This upper housing half of a pluggable optical module, 100,000 a year, passes 10 W to a heat sink riding on its top (13 mm wide, flat within 0.05) and to air over its nose. In mm from the nose's rear (y, inward), centre line (x) and body underside (z), behind the nose it's 18.35 wide to z 8.5, meets a 10 wide stop tab at y 48.2 and two side flaps at y 18.6 sharing 125 N, and joins the lower half at z 2.75 by M1.6 screws at x ±5.5, y -6.7 and x ±6.1, y 39. Inside are a port flange 12.4 x 9.6 x 1.3 from y -22.8, centred at z 4.4; latch arms 0.38 thick at x ±8.0, sliding 1.6; their return springs, 2.0 across and 8.2 long from y -20.4 at x ±6.65, z 4.1, pushing with up to 5.8 N each; a card with its top at z 3.0, 13 wide from y -4.2, notched round the rear screws' bosses and 16.4 wide from y 40.7, and across it at y 42.4 a 0.8 gasket cord pressed to 0.6; and pads 1.0 thick, pressed to 0.75, on a processor (top z 5.0, y 23), optics (z 6.5, y 8) and converter (z 4.0, y 39).

Heat and fine detail at this volume point to die-cast zinc, plated with copper and nickel. The casting isn't relied on for 0.05 mm of flatness, so the top face is milled.

The roof follows the hot parts. Adding 0.75 mm of pad to each gives pedestals at z 5.75 over the processor, 7.25 over the optics and 4.75 over the converter. Seventy tapered pins, 1.3 mm wide and high, add surface on the nose.

The stop recess reaches 5.3 mm from the centre line on its narrower side, which clears half of the 10 mm tab by 0.3 mm. It is 1.3 mm deep. The side pockets end in shoulders at y 18.6. The arms lie in channels open toward the seam, so that they can be laid in from there.

Four bosses, tapped 4.3 mm deep, reach 0.75 mm past the seam as 3.3 mm spigots and locate the lower half. A groove takes the port's flange, and a bulkhead behind it has a slot for the fibres.

CAD program (FreeCAD, mm):

```python
"""Top shell."""

import math
import FreeCAD as App
import Part
from FreeCAD import Vector

WIDTH, HEIGHT, TIP = 18.35, 8.5, 58.3
HALF = WIDTH / 2
STOP = 48.2  # the face that meets the cage's stop tab
RECESS_HALF, RECESS_FLOOR = 5.3, 7.2
SHOULDER = STOP - 29.6  # QSFP-DD latch shoulders; the cage's flaps end 0.3 before them
POCKET_FRONT, POCKET_Z, POCKET_DEPTH, POCKET_RUNOUT = 12.8, (1.1, 7.0), 1.1, 22.0
SHOULDER_X = HALF - 0.35  # pressed onto their floors, the cams lift the flaps 0.25 past this edge
REAR = 43.5
TAIL = [(TIP, 6.55), (TIP - 0.3, 6.35), (52.5, 6.35), (51.8, 5.6), (REAR + 0.4, 5.6), (REAR, 5.2)]  # underside of the hood over the card
RAIL, SLOT_X, SLOT_FRONT, SLOT_FLOOR = 0.65, 6.9, 30.5, 7.3
RAIL_NOTCH = [(46.4, HEIGHT), (47.1, 7.7), (48.7, 7.7), (48.9, HEIGHT)]
SQUARE_HOLE, SQUARE_HOLE_AT = 2.1, (-6.95, 49.1)  # its inner side leaves a wall of 0.6 to the stop recess
LEAD_IN, EDGE, DRAFT = (2.5, 0.3), 0.25, 2
NOSE = -26.7
FRONT = -33.4
NOSE_TOP = 10.3
NOSE_HALF = 9.35
PORT_HALF = 7.35
STEP_Y, STEP_Z, STEP_R = -30.4, 9.6, 0.6  # the step under the slider's bridge
PIN, PIN_HIGH, PIN_PITCH, PIN_COUNT, PIN_FIELD = 1.3, 1.3, (2.8, 2.55), (7, 10), -12.4
UNDER_FRONT = -13.4
SPLIT, SEAM_GAP = 2.75, 0.15
SEAM = [(NOSE, 6.7), (-24.6, 6.7), (-22.8, 7.8), (-9.2, 7.8), (-8.3, 7.3), (POCKET_FRONT - 0.1, 7.3)]
NOSE_ROOF = 9.1
ROOM_R = 0.55
FIT = 0.05
NECK_FRONT, NECK_HALF, RIB, FIBRE_SLOT = -21.0, 4.8, 1.1, (3.8, 5.6)
ROOM_HALF = 6.7
WIDE_HALF = 8.35
SCREW_D = 1.6
NOSE_SCREW = (5.5, UNDER_FRONT / 2)
REAR_SCREW = (6.1, 39.0)
BOSS = 3.3
SCREWS = [(side * x, y) for x, y in (NOSE_SCREW, REAR_SCREW) for side in (-1, 1)]
TAP_DRILL, TAP_DEPTH, DRILL_DEPTH = 1.25, 4.3, 4.9
STRIP = 0.38
PLAY = 0.15
BEND_R = 1.5 * STRIP  # bent soft, and hardened after
ARM_X = 8.2
ARM_Z = 4.1
ARM_HIGH = 2.4
SKIRT_X, CAM_FLOOR = ARM_X - STRIP - PLAY, ARM_X - STRIP - 0.05  # the floor under the cams lies closer, since the arms are free to spring there
LUG_ROOT = -10.2
LUG_ANGLE = 40
LUG_LENGTH = 1.8
LUG_Y = LUG_ROOT - (BEND_R + STRIP) * math.sin(math.radians(LUG_ANGLE)) - LUG_LENGTH * math.cos(math.radians(LUG_ANGLE))
GROOVE_RAMP, GROOVE_END = 20.3, 22.8  # behind the curl the groove's floor rises to the side
SPRING_D = 2.0
SPRING_FITTED = 8.2
SPRING_X = 6.65
SPRING_SEAT = LUG_Y - SPRING_FITTED
AXIS, MOUTH, FUNNEL = 4.4, (13.1, 8.0), 0.5
MATING_Y = -23.0
FLANGE, FLANGE_Y = (12.4, 9.6), (MATING_Y + 0.2, MATING_Y + 1.5)  # 0.5 beyond the nose of a latched plug
GATE_RELIEF = 1.0  # a round in the top shell's wall, for the stub of the gate on the flange's edge
MT_LENGTH = 8.0
KEEPER = 1.0
BULKHEAD = MATING_Y + MT_LENGTH + KEEPER + FIT  # it backs the ferrule, which stands still: the spring is the plug's
CARD_THICK = 1.0
CARD_Z = 2.0
CARD_TOP = CARD_Z + CARD_THICK
DSP, DSP_AT = (12, 12, 2.0), (0, 23.0)
CONVERTER, CONVERTER_AT = (3, 4, 1.0), (0, 39.1)
LASER = (5.6, 11, 3.5)
PAD_FITTED = 0.75
PEDESTAL, ROOF, REAR_PEDESTAL = [CARD_TOP + part[2] + PAD_FITTED for part in (DSP, LASER, CONVERTER)]
REAR_ROOF = 6.3  # clear of the converter's inductor
GASKET_D = 0.8
GASKET_FITTED = 0.6
GASKET_GROOVE = 1.0
CARD_GASKET_Y = REAR - RIB

X, Y, Z = Vector(1, 0, 0), Vector(0, 1, 0), Vector(0, 0, 1)


def polygon(points):
    """The flat face within these points."""
    return Part.Face(Part.makePolygon([*points, points[0]]))


def slab(points, half):
    """A (y, z) profile, extruded to this half width on both sides of the middle."""
    return polygon([Vector(-half, y, z) for y, z in points]).extrude(X * (2 * half))


def block(corner, size):
    """A box from its lowest corner."""
    return Part.makeBox(*size, Vector(*corner))


def both_sides(shape):
    """The shape and its mirror image across the middle."""
    return shape.fuse(shape.mirror(Vector(), X))


def edges_along(shape, axis):
    """The edges that run along this axis."""
    return [e for e in shape.Edges if abs(e.tangentAt(e.FirstParameter).dot(axis)) > 0.9999]


def drafted(corners, z, high, taper):
    """A plan with round corners, extruded upwards from z and narrowed by the taper.

    Each corner is (x, y, radius, start angle, end angle), counterclockwise around the plan; those that turn inwards run clockwise.
    """
    inset = high * math.tan(math.radians(taper))
    slopes = []
    for x, y, r, start, end in corners:
        centre = Vector(x, y, z)
        top_r = r - inset if end > start else r + inset
        outs = [Vector(math.cos(math.radians(angle)), math.sin(math.radians(angle)), 0) for angle in (start, end)]
        slopes.append([(centre + out * r, centre + out * top_r + Z * high) for out in outs])

    walls = []
    for (x, y, _, start, end), (a, b), (c, _) in zip(corners, slopes, slopes[1:] + slopes[:1]):
        first = a if start < end else b
        walls.append(Part.makeLine(*first).revolve(Vector(x, y, z), Z, abs(end - start)))
        if not b[0].isEqual(c[0], 1e-6):  # some rounds run straight into the next
            walls.append(polygon([b[0], c[0], c[1], b[1]]))

    caps = []
    for level in (z, z + high):
        rim = [e for wall in walls for e in wall.Edges if abs(e.CenterOfMass.z - level) < 1e-5]
        caps.append(Part.Face(Part.Wire(rim)))
    return Part.makeSolid(Part.Shell(walls + caps))


def square_stud(side, high, taper):
    """A square on the origin, extruded upwards and narrowed by the taper."""
    low = side / 2
    top = low - high * math.tan(math.radians(taper))
    stud = Part.makeWedge(-low, 0, -low, -top, -top, low, high, low, top, top)
    stud.rotate(Vector(), X, 90)
    return stud


def room(levels, reach):
    """The hollow of a shell behind the port: drafted away from the seam, as deep as the (y, z) levels."""
    r, boss = ROOM_R, BOSS / 2
    mouth = MOUTH[0] / 2
    (nose_x, nose_y), (rear_x, rear_y) = NOSE_SCREW, REAR_SCREW
    lean = math.acos((nose_x - NECK_HALF + r) / (boss + r))  # from the round at the neck's end to the boss
    lean_deg = math.degrees(lean)
    right = [
        (mouth - r, FRONT - 2 + r, r, 270, 360),
        (mouth - r, NECK_FRONT - r, r, 0, 90),
        (NECK_HALF + r, NECK_FRONT + r, r, 270, 180),
        (NECK_HALF - r, nose_y - (boss + r) * math.sin(lean), r, 0, lean_deg),
        (nose_x, nose_y, boss, 180 + lean_deg, 90),
        (ROOM_HALF - r, nose_y + boss + r, r, 270, 360),
        (ROOM_HALF - r, rear_y - boss - r, r, 0, 90),
        (rear_x, rear_y, boss, 270, 90),
        (WIDE_HALF - r, rear_y + boss + r, r, 270, 360),
        (WIDE_HALF - r, REAR + 2 - r, r, 0, 90),
    ]
    left = [(-x, y, radius, 180 - end, 180 - start) for x, y, radius, start, end in reversed(right)]
    profile = [*port_levels(1), *levels]
    hollow = drafted(right + left, SPLIT, reach, DRAFT).common(
        slab([(FRONT - 1, SPLIT - reach), *profile, (REAR + 1, SPLIT - reach)], HALF))

    # Where the roof turns down, its edge across the room is rounded like those along the walls
    crests = [b[0] for a, b, c in zip(profile, profile[1:], profile[2:])
              if (b[0] - a[0]) * (c[1] - b[1]) < (b[1] - a[1]) * (c[0] - b[0])]

    def is_corner(edge):
        at = edge.CenterOfMass
        if abs(at.x) < 1:
            return at.y > BULKHEAD + 0.1 and any(abs(at.y - y) < 0.01 for y in crests)
        return at.y > BULKHEAD or at.y < FLANGE_Y[0]

    roofs = [f for f in hollow.Faces
             if f.Area > 50 and f.CenterOfMass.z > SPLIT + 0.3 * reach and abs(f.normalAt(0, 0).z) > 0.999]
    return hollow.makeFillet(0.3, [e for f in roofs for e in f.Edges if is_corner(e)])


def port_levels(way):
    """Roof (1) or floor (-1) of the port, with its funnel, the groove for the receptacle's flange, and the bulkhead; both have lead-ins."""
    mouth, groove, seam, lead = AXIS + way * MOUTH[1] / 2, AXIS + way * (FLANGE[1] / 2 + PLAY), SPLIT - way * 0.1, 0.25
    front, rear = FLANGE_Y[0], FLANGE_Y[1] + FIT
    return [(FRONT - 1, mouth + way * FUNNEL), (FRONT, mouth + way * FUNNEL), (FRONT + 2 * FUNNEL, mouth),
            (front - lead, mouth), (front, mouth + way * lead), (front, groove), (rear, groove), (rear, mouth + way * lead), (rear + lead, mouth),
            (BULKHEAD, mouth), (BULKHEAD, SPLIT + way * 0.4), (BULKHEAD + lead, seam), (BULKHEAD + RIB - 0.15, seam)]


def side_reliefs():
    """What both shells lose at their sides: room for the tab's cheeks, the step behind the nose, and the pockets for the cage's flaps."""
    pocket = polygon([
        Vector(x, y, POCKET_Z[0])
        for x, y in [(HALF + 1, POCKET_FRONT), (HALF - 0.3, POCKET_FRONT), (HALF - POCKET_DEPTH, SHOULDER),
                     (SHOULDER_X, SHOULDER), (HALF, POCKET_RUNOUT), (HALF + 1, POCKET_RUNOUT)]
    ]).extrude(Z * (POCKET_Z[1] - POCKET_Z[0]))
    cheek = block((PORT_HALF, FRONT - 1, -NOSE_TOP), (3, NOSE - FRONT + 1, 2 * NOSE_TOP))
    cheek = cheek.makeFillet(ROOM_R, edges_along(cheek, Z))
    step = block((HALF, 0, -NOSE_TOP), (1, TIP, 2 * NOSE_TOP))
    return both_sides(cheek.fuse([step, pocket]))


def cooling_pin(side, high):
    pin = square_stud(side, high, 6)
    return pin.makeFillet(0.2, [e for e in pin.Edges if e.CenterOfMass.z > 0.01])


def is_outer_edge(edge):
    """The rim of the nose's top, but for its rear, and the long edges of the sides behind it."""
    at = edge.CenterOfMass
    on_nose = at.z > NOSE_TOP - 0.01 and at.y < -0.01
    on_side = abs(at.z - HEIGHT) < 0.005 and abs(at.x) > PORT_HALF + 1
    return on_nose or on_side


shell = slab([(FRONT + 0.15, SPLIT), (FRONT, STEP_Z - 1), (FRONT, STEP_Z), (STEP_Y, STEP_Z), (STEP_Y, NOSE_TOP), (0, NOSE_TOP),
              (0, HEIGHT), (TIP, HEIGHT), *TAIL, (REAR - 0.1, SPLIT)], NOSE_HALF)
shell = shell.cut(side_reliefs()).removeSplitter()
shell = shell.makeFillet(EDGE, [e for e in shell.Edges if is_outer_edge(e)])
shell = shell.makeFillet(STEP_R, [e for e in edges_along(shell, Y) if abs(e.CenterOfMass.z - STEP_Z) < 0.01])

# Each side is let in for the slider's arm and the bottom shell's wall, with a pocket for the spring
groove_high = ARM_Z + ARM_HIGH / 2 + PLAY - SPLIT
groove = polygon([
    Vector(x, y, SPLIT) for x, y in [(CAM_FLOOR, 0), (CAM_FLOOR, GROOVE_RAMP), (HALF, GROOVE_END), (HALF, 0)]
]).extrude(Z * groove_high)
skirt = polygon([Vector(SKIRT_X, y, z) for y, z in [(NOSE, SPLIT), *SEAM, (POCKET_FRONT, SPLIT)]])
channel = skirt.makeOffset2D(SEAM_GAP, join=2).extrude(X * 2).fuse([
    groove,
    block((SPRING_X - SPRING_D / 2 - PLAY, SPRING_SEAT, SPLIT), (3, LUG_ROOT - SPRING_SEAT, groove_high)),
    block((HALF - 0.2, 0, SPLIT), (1, REAR, SEAM_GAP)),
])
shell = shell.cut(both_sides(channel))

# Inside: room for the fibres' bow, roofs just over the hot parts, and a rib with a rebate for the card's gasket
dsp_front, dsp_rear = DSP_AT[1] - DSP[1] / 2, DSP_AT[1] + DSP[1] / 2
rib_front, lip = CARD_GASKET_Y - GASKET_GROOVE / 2, CARD_GASKET_Y + GASKET_D / 2
shell = shell.cut(
    room([(BULKHEAD + RIB, NOSE_ROOF), (-1.5, NOSE_ROOF), (-1, ROOF), (dsp_front - 1, ROOF), (dsp_front - 0.3, PEDESTAL),
          (dsp_rear, PEDESTAL), (dsp_rear + 0.5, REAR_ROOF), (rib_front - 0.2, REAR_ROOF), (rib_front, CARD_TOP + GASKET_FITTED),
          (lip, CARD_TOP + GASKET_FITTED), (lip, CARD_TOP + PLAY), (REAR + 1, CARD_TOP + PLAY)],
         NOSE_ROOF - SPLIT + 0.5)
)
pedestal_x, pedestal_y = (CONVERTER[0] + 0.4) / 2 - ROOM_R, (CONVERTER[1] + 1.6) / 2 - ROOM_R
pedestal_at = CONVERTER_AT[1] + 0.8
rear_pedestal = drafted(
    [(pedestal_x, pedestal_at - pedestal_y, ROOM_R, 270, 360), (pedestal_x, pedestal_at + pedestal_y, ROOM_R, 0, 90),
     (-pedestal_x, pedestal_at + pedestal_y, ROOM_R, 90, 180), (-pedestal_x, pedestal_at - pedestal_y, ROOM_R, 180, 270)],
    REAR_PEDESTAL, REAR_ROOF - REAR_PEDESTAL + 0.1, -2 * DRAFT)
shell = shell.fuse(rear_pedestal)

# The relief for the receptacle's gate and the bulkhead's slot for the fibres are open to the seam
gate_relief = Part.makeCone(GATE_RELIEF + 0.05, GATE_RELIEF - 0.05, 2 * (AXIS - SPLIT),
                            Vector(FLANGE[0] / 2 - PLAY, sum(FLANGE_Y) / 2, SPLIT))
fibre_slot = block((-FIBRE_SLOT[0] / 2, BULKHEAD, -FIBRE_SLOT[1]), (FIBRE_SLOT[0], RIB, 2 * FIBRE_SLOT[1]))
fibre_slot = fibre_slot.makeFillet(0.6, edges_along(fibre_slot, Y))
shell = shell.cut(gate_relief).cut(fibre_slot)

# Tail: stop recess, long slot, notch in the rail, square hole and lead-in
rail_notch = polygon([Vector(SLOT_X, y, z) for y, z in RAIL_NOTCH]).extrude(X * 3)
square_hole = square_stud(SQUARE_HOLE, 3, DRAFT)
square_hole.rotate(Vector(), X, 180)
square_hole.translate(Vector(*SQUARE_HOLE_AT, HEIGHT))
shell = (
    shell.cut(block((-RECESS_HALF, STOP, RECESS_FLOOR), (RECESS_HALF + HALF - RAIL, TIP - STOP, 2)))
    .cut(block((SLOT_X, SLOT_FRONT, SLOT_FLOOR), (HALF - RAIL - SLOT_X, STOP - SLOT_FRONT, 2)))
    .cut(rail_notch)
    .cut(square_hole)
    .cut(slab([(TIP - LEAD_IN[0], HEIGHT), (TIP, HEIGHT), (TIP, HEIGHT - LEAD_IN[1])], HALF))
)

pin = cooling_pin(PIN, PIN_HIGH)
pins = [
    pin.translated(Vector((i - (PIN_COUNT[0] - 1) / 2) * PIN_PITCH[0],
                          PIN_FIELD + (j - (PIN_COUNT[1] - 1) / 2) * PIN_PITCH[1], NOSE_TOP))
    for i in range(PIN_COUNT[0]) for j in range(PIN_COUNT[1])
]
shell = shell.fuse(pins)

# Spigots, tapped for the screws
screws = [Vector(x, y, CARD_Z) for x, y in SCREWS]
shell = shell.fuse([Part.makeCone(BOSS / 2 - FIT, BOSS / 2, SPLIT - CARD_Z, at) for at in screws])
shell = shell.cut([Part.makeCylinder(SCREW_D / 2, TAP_DEPTH, at) for at in screws])
shell = shell.cut([Part.makeCylinder(TAP_DRILL / 2, DRILL_DEPTH, at) for at in screws])

result = shell.removeSplitter()
Part.show(result)
```
